On each side of a grapple's hinge there is a gap between the acetal bush's flange, 44 mm across, and the jaw's aluminium plate. A 25 mm stainless pin runs through both. The gap is 5.3 mm by design, but two large weldments meet here and it may come out anywhere from 1.3 to 9.3 mm. This piece fills it to within 0.3 mm and passes a side load of up to 2.1 kN, while the jaw swings slowly in sea water. 96 a year.

The gap is known only once the weldments are hung, so the piece must be easy to bring to size on the spot. A plain turned ring is: its back is faced until the ring is 0.3 mm thinner than the measured gap, anywhere from 1 to 9 mm thick, which leaves the jaw free to swing. It is drawn at 5 mm. For wider gaps a thicker ring is parted off.

6061-T6 faces quickly and matches the jaw's plate. The ring covers the flange's whole flat face, 42 mm across inside its 1 mm chamfer, so 2.1 kN presses on about 840 mm² of acetal with only 2.5 MPa. The 25.4 mm bore slips over the pin, which keeps the ring in place without any fastening. The front edges are chamfered 0.5 mm; the back is left plain, because facing would remove a chamfer.

The model, in FreeCAD:

```python
"""Hinge shim."""

import FreeCAD as App
import Part
from FreeCAD import Vector

LEAD_IN = 0.5
HINGE_PIN = 25
BUSH_FLANGE = 44
HINGE_SHIM = 5


def half_section(points):
    """The section of a turned piece, as (radius, z)."""
    corners = [Vector(x, 0, z) for x, z in points]
    return Part.Face(Part.makePolygon(corners + corners[:1]))


def turned(points):
    return half_section(points).revolve(Vector(0, 0, 0), Vector(0, 0, 1), 360)


bore, r = HINGE_PIN / 2 + 0.2, BUSH_FLANGE / 2

result = turned([(bore, 0), (r, 0), (r, HINGE_SHIM - LEAD_IN), (r - LEAD_IN, HINGE_SHIM), (bore + LEAD_IN, HINGE_SHIM), (bore, HINGE_SHIM - LEAD_IN)])
Part.show(result)
```
